On a miniature ship's telegraph, a small ornament on the crown of the drum marks where the uppermost order lies. Sizes are from the drum's axis.

- Sits on a polished brass drum, 44.45 mm in diameter, and is soft soldered to it.
- The drum shows for 21 mm between two rims of 25 mm radius. The ornament should just be seen over them from the front, and leave room to buff beside it.
- Handles sweep past outside the rims, up to 39 mm from the axis.
- Gets wiped and handled: no sharp edges.
- 1,500 a year.

To match the drum and take solder, the boss is brass, C360, which mills cleanly. It is shaped on the end of a flat bar and then faced to length.

The underside is cut to the drum's own radius of 22.2 mm, so the solder film is even. The top is flat, 9 mm wide before its edges are rounded to 1 mm, and lies 25.5 mm from the axis, just 0.5 mm above the rims. From there the flanks slope at 50 degrees to a foot 16 mm wide, which the rims hide from the front. The foot ends in upright sides 0.6 mm high, since flanks run out to nothing would leave feather edges.

At 10 mm long it leaves 5.5 mm to each rim for the buff.

Facing alone would leave the outlines of the two end faces square, and sharp where fingers and cloths pass. So a 0.3 mm chamfer runs along the top, flanks and upright sides at both ends; the edges against the drum stay square for the solder.

The part in CadQuery (millimetres):

```python
"""Top boss. Its origin lies on the drum's axis."""

import math
import cadquery as cq

DRUM_D = 44.45
BOSS_H, BOSS_TOP_W, BOSS_L, BOSS_SLOPE, BOSS_R = 25.5, 9, 10, 50, 1  # a saddle with sloping flanks, its height from the drum's axis
BOSS_W = 16  # its foot is behind the rim
BOSS_CHAMFER = 0.3  # round both end faces, except against the drum


def both_sides(points):
    return points + [(-x, y) for x, y in reversed(points) if x]


flank = (BOSS_W - BOSS_TOP_W) / 2 * math.tan(math.radians(BOSS_SLOPE))
drum = cq.Workplane("XY").circle(DRUM_D / 2).extrude(BOSS_L, both=True)
boss = (
    cq.Workplane("XY")
    .polyline(both_sides([(BOSS_W / 2, 0), (BOSS_W / 2, BOSS_H - flank), (BOSS_TOP_W / 2, BOSS_H)]))
    .close()
    .extrude(BOSS_L / 2, both=True)
    .edges("|Z")
    .edges(">Y")
    .fillet(BOSS_R)
    .faces("|Z")
    .edges()
    .chamfer(BOSS_CHAMFER)  # before the cut, which leaves the drum's edges square
    .cut(drum)
)

result = boss
```
